Inside each 10 kV bushing of a transformer, a plain 12 mm brass rod carries the current through a porcelain tube. Its ends are threaded M12. When the nuts are tightened, the rod must not turn or be drawn up through the porcelain. This part, fixed on the rod, prevents both. Allow 15 N·m.

Measure down from the shoulder inside the porcelain:
- Above the shoulder the hole is 14 mm, below it 32 mm.
- Two flats in the larger bore, 25 mm apart, reach 12 mm down.
- A soft pad, 2 mm thick and 24 mm across, lies against the shoulder. Your part presses on it from below.
- An insulating sleeve on the rod, 18 mm outside, butts against your part's underside.

Porcelain is brittle and its flats vary, so leave at least 0.3 mm of play on each side. The space is full of hot mineral oil. Three bushings per unit make 1,800 a year.

Two flats in the porcelain call for flats on the rod. Hexagonal brass bar, 24 mm across flats, brings them from stock, so the collar is only sawn off and drilled. It is brazed to the brass rod, and the two are tinned together.

Between flats 25 mm apart it has 0.5 mm of play on each side. Its corners are 27.7 mm apart: they clear the 32 mm bore but cannot pass the flats, so the rod turns by about 4° and stops.

The collar is 8 mm high. Under the 2 mm pad it reaches 10 mm below the shoulder, so its whole height lies within the 12 mm of flats. The braze has π × 12 × 8 = 302 mm² at 6 mm radius: 15,000 / (302 × 6) = 8 MPa in shear.

The bore is 12.1 mm, a gap that the braze metal fills. The top face covers the whole pad and holds the rod against an upward pull.

The part in build123d (millimetres):

```python
"""HV rod collar; z = 0 is its underside, 10 mm below the porcelain's shoulder, and z points up."""

from build123d import *

HV_STEM = 12
HV_COLLAR_AF = 24
HV_COLLAR_H = 8
BRAZE_GAP = 0.1
ON_BASE = (Align.CENTER, Align.CENTER, Align.MIN)


def barrel(d, z0, z1, mode=Mode.ADD):
    """A round length on the z axis of the piece in hand."""
    with Locations((0, 0, min(z0, z1))):
        Cylinder(d / 2, abs(z1 - z0), align=ON_BASE, mode=mode)


def bore(d, z0, z1):
    barrel(d, z0, z1, Mode.SUBTRACT)


def hexagon(across_flats, z=0):
    with BuildSketch(Plane.XY.offset(z)) as sketch:
        RegularPolygon(across_flats / 2, 6, major_radius=False)
    return sketch.sketch


across_flats = HV_COLLAR_AF
stem = HV_STEM
height = HV_COLLAR_H

with BuildPart() as collar:
    extrude(hexagon(across_flats), height)
    bore(stem + BRAZE_GAP, 0, height)

result = collar.part
```
